The main body of a robot joint motor, 2,000 a year, fits an arm's 105 mm bore and is held at its mounting face (station 0, positive forward) by four M10 screws on a 140 circle, where a 115 x 3 O-ring keeps gear oil in the arm. It holds a steel stator, 90 across, from -56 to +14, with end turns 85.4 across reaching +31, keyed by an M5 screw at -30, 270 degrees; a 47 x 14 bearing from +40, clamped from behind by an M49 x 1 ring 6 long; and a 35 x 7 seal from +57. At -85 a rear cover enters a 100 mm register, with M5 screws at x ±25.5, y ±52 and a 2.5 dowel at 19.5, -49.6. The bearing brings 2.3 kN radially and 0.9 kN forward, the stator 12 N m, at up to 100 K above room temperature; the whole motor must stay light.

The body must be light, lead heat away and hold stator and bearing in line, so it is one A356 casting. The room round the bearing's hub is 92 mm wide behind an 87 mm stator shoulder. A solid core couldn't be drawn out of it, so a sand core forms it in a gravity die.

The nose's front wall and six webs, 5 mm thick, hold the hub and carry the 2.3 kN. The hub grows from 57 to 66 mm across toward the nose, where the riser feeds it.

The stator's bore is 0.09 mm tight. Warmed by 100 K, the aluminium outgrows the steel by about that much, so an M5 hole in a flat pad takes the locking screw.

The face groove is 2.3 mm deep and squeezes the 3 mm ring by 23%. Its inner wall stays as cast with 2 degrees of draft; floor and outer flank are milled. The flange is 130 to 132 mm across its flats, with corners on 158 round the four 11 mm holes.

The model, in CadQuery:

```python
"""Housing."""

import math
import cadquery as cq

NOSE_Z = 66
NOSE_D, NOSE_TIP_D, NOSE_EDGE_R = 103.6, 102, 7
NOSE_CROWN = 0.8  # the face falls away toward its rim
SPIGOT_D, SPIGOT_Z = 105, 11
FLANGE_W, FLANGE_CORNER_D = 130, 158
FLANGE_T, FLANGE_EDGE_T, FLANGE_BEVEL = 13.8, 10, 25  # at the parting, at the edge; degrees between them
DRAFT = 1.5
FLANGE_PCD, FLANGE_HOLE_D = 140, 11
SPOT_D, SPOT_Z, SPOT_R = 20, -11.5, 3  # a flat seat, whose radius runs out into the cast face and leaves no square rim
FLANGE_BREAK = 0.4  # on the cut edges of the flange and its holes
FACE_GROOVE_ID, FACE_GROOVE_OD, FACE_GROOVE_DEPTH = 115.8, 123.5, 2.3  # the arm's 3 mm O-ring clings to the inner wall, and is squeezed by 23%
FACE_GROOVE_DRAFT, FACE_GROOVE_STOCK = 2, 0.5  # the inner wall stays as cast; floor and outer flank are milled
FACE_GROOVE_GUTTER_W, FACE_GROOVE_GUTTER_DEPTH = 0.6, 0.1  # cast at the inner wall's foot, so that the cutter leaves no ledge under the ring
FACE_GROOVE_FLANK_R = 5  # a narrow end mill can't reach past the nose, so a form cutter rounds the outer flank
COLLAR_D, COLLAR_Z = 111, -15.5
BARREL_D = 104
BAND_D, BAND_Z, BAND_FOOT_Z = 111.4, -79.5, -75.5
JOINT_Z = -85
PAD_W, PAD_Y, PAD_Z, PAD_R, PAD_FLANK = 63, 54, -47, 3, 8
RIB_X, RIB_Y, RIB_R, RIB_RAMP, RIB_FLANK = 25.5, 52, 6, 6.5, 30
BLEND_R, EDGE_R, COLLAR_R = 4, 1.5, 1.2
REGISTER_D, REGISTER_L = 100, 5.5
STATOR_LEAD_D, STATOR_SHOULDER_D, STATOR_SHOULDER_L = 90.6, 87, 4
NOSE_ROOM_D, NOSE_WALL_Z = 92, 59
HUB_D, HUB_ROOT_D, HUB_Z = 57, 66, 34  # thicker toward the riser
WEB_COUNT, WEB_T, WEB_Z, WEB_R = 6, 5, 42, 2
SEAL_D = 35
SEAL_Z = 57
SEAL_STOP_D, SEAL_STOP_Z, RELIEF_D = 32, 55, 41
FRONT_D = 47
FRONT_W = 14
FRONT_Z = 40
RING_D = 49
RING_PITCH = 1
RING_RELIEF_D, RING_RELIEF_W, RING_CLEAR = 49.5, 1.6, 0.5  # the ring bears on the bearing's outer ring alone
DOWEL_D, DOWEL_SUNK = 2.5, 6  # ISO 2338: clocks the cover
COVER_DOWEL = (19.5, -49.6)
COVER_SCREW_D = 5
COVER_THREAD_L = 15
LOCK_ANGLE = 270
LOCK_D = 5
LOCK_L = 10
LEAD_IN = 0.5
STATOR_D = 90
SHEET_T = 0.5
SHEETS = 140
STACK_Z = 14
SHRINK = 0.09
BEARING_FIT = 0.01
SLIP = 0.04
LABEL_Z = -30
STACK_L = SHEETS * SHEET_T
STACK_END_Z = STACK_Z - STACK_L
FRONT_SEAT_D = FRONT_D - BEARING_FIT
FRONT_SEAT_Z = FRONT_Z + RING_CLEAR
FACE_GROOVE_FLARE = FACE_GROOVE_FLANK_R - math.sqrt(FACE_GROOVE_FLANK_R**2 - FACE_GROOVE_DEPTH**2)
FACE_GROOVE_FLOOR_ID = FACE_GROOVE_ID + 2 * FACE_GROOVE_FLARE  # the cutter stays off the cast wall
LEAN = math.tan(math.radians(DRAFT))
FLANGE_CORNER = math.sqrt(FLANGE_CORNER_D**2 - FLANGE_W**2) / 2
RIDGE = FLANGE_W / 2 + FLANGE_CORNER * LEAN  # two flats rise to the parting line
COVER_SCREWS = [(x, y) for x in (-RIB_X, RIB_X) for y in (-RIB_Y, RIB_Y)]


def polar(r, angle, z=0.0):
    return (r * math.cos(math.radians(angle)), r * math.sin(math.radians(angle)), z)


FLANGE_HOLES = [polar(FLANGE_PCD / 2, angle) for angle in (45, 135, 225, 315)]


def outline(corners):
    """A sketch from corners (u, v), or (u, v, radius) where the corner is rounded."""
    sketch = cq.Sketch().face(cq.Wire.makePolygon([cq.Vector(c[0], c[1], 0) for c in corners], close=True))
    for u, v, radius in (c for c in corners if len(c) == 3):
        sketch = sketch.reset().vertices(cq.selectors.NearestToPointSelector((u, v, 0))).fillet(radius)
    return sketch.reset()


def revolved(sketch):
    """A round piece from half its section."""
    return cq.Workplane("XZ").placeSketch(sketch).revolve(360, (0, 0, 0), (0, 1, 0))


def turned(corners):
    """A round piece, from the corners (diameter, z) or (diameter, z, radius) of half its section."""
    return revolved(outline([(c[0] / 2, *c[1:]) for c in corners]))


def tapped_hole(d, pitch, length):
    """A blind tapped hole below z = 0: countersink, thread, tap drill and its point."""
    core, depth = d - pitch, length + 2 * pitch
    return turned([(0, 0), (d + 0.6, 0), (d, -0.3), (d, -length), (core, -length), (core, -depth), (0, -depth - 0.18 * core)])


def dowel_hole():
    """A blind hole below z = 0, reamed for the dowel's tight end."""
    d, depth = DOWEL_D - 0.1, DOWEL_SUNK + 1.2
    return turned([(0, 0), (DOWEL_D + 0.6, 0), (DOWEL_D, -0.3), (DOWEL_D, -DOWEL_SUNK - 0.5), (d, -DOWEL_SUNK - 0.5),
                   (d, -depth), (0, -depth - 0.18 * d)])


def housing_flange():
    """The flange: drafted from the parting at y = 0, and bevelled along its four flats."""
    half, reach = FLANGE_W / 2, FLANGE_CORNER_D / 2 + 1
    rise = math.tan(math.radians(FLANGE_BEVEL))
    flange = (
        cq.Workplane("XY")
        .polyline([(RIDGE, 0), (RIDGE - half * LEAN, half), (half * LEAN - RIDGE, half), (-RIDGE, 0),
                   (half * LEAN - RIDGE, -half), (RIDGE - half * LEAN, -half)])
        .close()
        .extrude(-FLANGE_T)
        .intersect(cq.Workplane("XY").circle(FLANGE_CORNER_D / 2).extrude(-FLANGE_T))
        .edges("|Z")
        .filter(lambda e: abs(e.Center().y) > 1)
        .fillet(2 * EDGE_R)
    )
    back = FLANGE_T - reach * LEAN
    drafted = [(-reach, 1), (-reach, -back), (0, -FLANGE_T), (reach, -back), (reach, 1)]
    flange = flange.intersect(cq.Workplane("YZ").polyline(drafted).close().extrude(reach, both=True))
    for plane, edge in (("YZ", half), ("XZ", RIDGE)):
        for side in (-1, 1):
            wedge = [(side * (edge + 2), 2 * rise - FLANGE_EDGE_T), (side * (edge + 2), -FLANGE_EDGE_T - 12 * rise), (side * (edge - 12), -FLANGE_EDGE_T - 12 * rise)]
            flange = flange.cut(cq.Workplane(plane).polyline(wedge).close().extrude(reach, both=True))
    return flange


def barrel(ribs, low, high):
    """The barrel with its two label pads or its four screw ribs, blended into it."""
    foot = PAD_W / 2 + RIB_Y * LEAN
    if ribs:
        top, slope = RIB_Y + RIB_R, math.tan(math.radians(RIB_FLANK))
        crest = RIB_X - RIB_R * math.tan(math.radians(45 - RIB_FLANK / 2))
        rib = [(foot - top * LEAN, top, RIB_R - 0.3), (crest, top, RIB_R - 0.3), (crest - 16 * slope, top - 16)]
        right = [(x, -y, *r) for x, y, *r in rib[::-1]] + [(foot, 0)] + rib
        shape = outline(right + [(-x, -y, *r) for x, y, *r in right])
    else:
        top = foot - PAD_Y * LEAN
        foot = top + PAD_Y * math.tan(math.radians(PAD_FLANK))
        shape = outline([(foot, 0), (top, PAD_Y, PAD_R), (-top, PAD_Y, PAD_R), (-foot, 0), (-top, -PAD_Y, PAD_R), (top, -PAD_Y, PAD_R)])
    base = cq.Workplane("XY", origin=(0, 0, low))
    return (
        base.placeSketch(shape)
        .extrude(high - low)
        .union(cq.Workplane("XY", origin=(0, 0, low)).circle(BARREL_D / 2).extrude(high - low))
        .edges("|Z")
        .filter(lambda e: abs(math.hypot(e.Center().x, e.Center().y) - BARREL_D / 2) < 0.01 and abs(e.Center().y) > 1)
        .fillet(BLEND_R)
    )


def behind_flange(edge):
    """Whether an edge is one of the collar's long arcs on the flange's back."""
    middle = edge.positionAt(0.5)
    return (-FLANGE_T <= middle.z <= -FLANGE_EDGE_T and abs(math.hypot(middle.x, middle.y) - COLLAR_D / 2) < 0.01
            and abs(middle.x) > PAD_W / 2 + 2 and edge.Length() > 10)


def housing_body():
    """The housing's outside, solid."""
    body = turned([(0, NOSE_Z), (SEAL_D + 2, NOSE_Z), (NOSE_TIP_D, NOSE_Z - NOSE_CROWN, NOSE_EDGE_R), (NOSE_D, SPIGOT_Z + 1.2),
                   (SPIGOT_D - SLIP, SPIGOT_Z), (SPIGOT_D - SLIP, 0, 0.8), (COLLAR_D, 0), (COLLAR_D, COLLAR_Z + 0.4, 1),
                   (BARREL_D, COLLAR_Z, 2), (BARREL_D, BAND_FOOT_Z, 3), (BAND_D, BAND_Z, 3), (BAND_D, JOINT_Z), (0, JOINT_Z)])
    slope = [(-PAD_Y - 1, 0), (-PAD_Y - 1, PAD_Z + 0.1), (-PAD_Y / 2, PAD_Z - 0.9), (PAD_Y / 2, PAD_Z - 0.9), (PAD_Y + 1, PAD_Z + 0.1), (PAD_Y + 1, 0)]
    pads = barrel(False, PAD_Z - 1, -FLANGE_EDGE_T).intersect(
        cq.Workplane("YZ").polyline(slope).close().extrude(BARREL_D, both=True))
    ribs = barrel(True, JOINT_Z, PAD_Z)
    top = RIB_Y + RIB_R
    for side in (-1, 1):
        ramp = [(side * (PAD_Y - 1), PAD_Z), (side * (top + 0.1), PAD_Z), (side * (top + 0.1), PAD_Z - RIB_RAMP)]
        ribs = ribs.cut(cq.Workplane("YZ").polyline(ramp).close().extrude(BARREL_D, both=True))
    body = body.union(housing_flange()).union(pads).union(ribs)
    return body.edges().filter(behind_flange).fillet(COLLAR_R)


def nose_room():
    """The cored room round the front bearing's hub, between the webs."""
    room = turned([(HUB_D, HUB_Z), (HUB_ROOT_D, NOSE_WALL_Z, 3), (NOSE_ROOM_D - 1, NOSE_WALL_Z, 3), (NOSE_ROOM_D, STACK_Z + STATOR_SHOULDER_L + 2.5),
                   (STATOR_SHOULDER_D - 5, STACK_Z + STATOR_SHOULDER_L - 2.5), (0, STACK_Z + STATOR_SHOULDER_L - 2.5), (0, HUB_Z)])
    webs = (
        cq.Workplane("XY", origin=(0, 0, WEB_Z))
        .polarArray((HUB_D + NOSE_ROOM_D) / 4, 90, 360, WEB_COUNT)
        .rect((NOSE_ROOM_D - HUB_D) / 2 + 4, WEB_T)
        .extrude(NOSE_Z - WEB_Z)
    )
    return room.cut(webs).faces("#Z").edges().filter(lambda e: e.Center().z > WEB_Z + 0.1).fillet(WEB_R)


def cast_groove():
    """The O-ring's groove as the die forms it."""
    floor, lean = FACE_GROOVE_STOCK - FACE_GROOVE_DEPTH, 2 * math.tan(math.radians(FACE_GROOVE_DRAFT))
    outer, foot, wide = FACE_GROOVE_OD - 2 * FACE_GROOVE_STOCK, -FACE_GROOVE_DEPTH - FACE_GROOVE_GUTTER_DEPTH, 2 * FACE_GROOVE_GUTTER_W
    return turned([(FACE_GROOVE_ID + foot * lean, 0), (FACE_GROOVE_ID, foot, 0.3), (FACE_GROOVE_ID + wide, foot), (FACE_GROOVE_ID + 2 * wide, floor),
                   (outer, floor, 0.5), (outer - floor * lean, 0)])


def milled_groove():
    """What the form cutter takes from that groove."""
    middle, width, r = (FACE_GROOVE_OD + FACE_GROOVE_FLOOR_ID) / 4, (FACE_GROOVE_OD - FACE_GROOVE_FLOOR_ID) / 2, FACE_GROOVE_FLANK_R
    return revolved(
        cq.Sketch()
        .push([(middle, -FACE_GROOVE_DEPTH / 2)])
        .rect(width + r, FACE_GROOVE_DEPTH)
        .reset()
        .push([(middle - width / 2 - r, -FACE_GROOVE_DEPTH), (middle + width / 2 + r, -FACE_GROOVE_DEPTH)])
        .circle(r, mode="s")
        .reset()
    )


def flange_hole():
    """A screw hole through the flange, countersunk at both mouths, with its spot face behind."""
    mouth, spot, behind = FLANGE_HOLE_D + 2 * FLANGE_BREAK, SPOT_D + 2 * SPOT_R, -FLANGE_T - SPOT_R
    return turned([(0, 0), (mouth, 0), (FLANGE_HOLE_D, -FLANGE_BREAK), (FLANGE_HOLE_D, SPOT_Z + FLANGE_BREAK), (mouth, SPOT_Z),
                   (spot, SPOT_Z, SPOT_R), (spot, behind), (0, behind)])


def radial_plane(angle, r, z):
    """A plane that faces outward at that angle, with its x along the shaft."""
    return cq.Plane(origin=polar(r, angle, z), xDir=(0, 0, 1), normal=polar(1, angle))


def from_joint(hole, x, y):
    """A hole turned over, to go up from the joint."""
    return hole.rotate((0, 0, 0), (1, 0, 0), 180).translate((x, y, JOINT_Z))


step = JOINT_Z + REGISTER_L
bore = turned([(0, JOINT_Z), (REGISTER_D + 1, JOINT_Z), (REGISTER_D, JOINT_Z + 1), (REGISTER_D, step), (STATOR_LEAD_D + 1, step),
               (STATOR_LEAD_D, step + LEAD_IN), (STATOR_LEAD_D, STACK_END_Z - 2), (STATOR_D - SHRINK, STACK_END_Z - 1), (STATOR_D - SHRINK, STACK_Z),
               (STATOR_SHOULDER_D, STACK_Z), (STATOR_SHOULDER_D, HUB_Z - 1), (RING_D + 0.6, HUB_Z - 1), (RING_D + 0.6, HUB_Z), (RING_D, HUB_Z + 0.3),
               (RING_D, FRONT_SEAT_Z), (RING_D - RING_PITCH, FRONT_SEAT_Z), (FRONT_SEAT_D, FRONT_SEAT_Z + 1),
               (FRONT_SEAT_D, FRONT_Z + FRONT_W), (RELIEF_D, FRONT_Z + FRONT_W), (RELIEF_D, SEAL_STOP_Z), (SEAL_STOP_D, SEAL_STOP_Z), (SEAL_STOP_D, SEAL_Z),
               (SEAL_D, SEAL_Z), (SEAL_D, NOSE_Z - 1.5), (SEAL_D + 2, NOSE_Z), (0, NOSE_Z)])
ring_relief = (
    cq.Workplane("XY", origin=(0, 0, FRONT_SEAT_Z - RING_RELIEF_W))
    .circle(RING_RELIEF_D / 2)
    .circle(FRONT_D / 2)
    .extrude(RING_RELIEF_W)
)
housing = housing_body().cut(nose_room()).cut(bore).cut(ring_relief).cut(cast_groove()).cut(milled_groove())
for place in FLANGE_HOLES:
    housing = housing.cut(flange_hole().translate(place))
flange_face = max(housing.faces("|Z").filter(lambda f: abs(f.Center().z) < 0.1).vals(), key=lambda f: f.Area())
housing = housing.newObject(flange_face.outerWire().Edges()).chamfer(FLANGE_BREAK)
corner = SPOT_Z + FLANGE_BREAK  # the corners are broken where the spot faces run out through them
housing = housing.cut(turned([(FLANGE_CORNER_D + 2, corner + 1), (FLANGE_CORNER_D + 2, corner - 2), (FLANGE_CORNER_D - 4, corner - 2)]))
for x, y in COVER_SCREWS:
    housing = housing.cut(from_joint(tapped_hole(COVER_SCREW_D, 0.8, COVER_THREAD_L), x, y))
housing = housing.cut(cq.Workplane(radial_plane(LOCK_ANGLE, PAD_Y, LABEL_Z)).circle(LOCK_D / 2).extrude(-LOCK_L))
housing = housing.cut(from_joint(dowel_hole(), *COVER_DOWEL))

result = housing
```
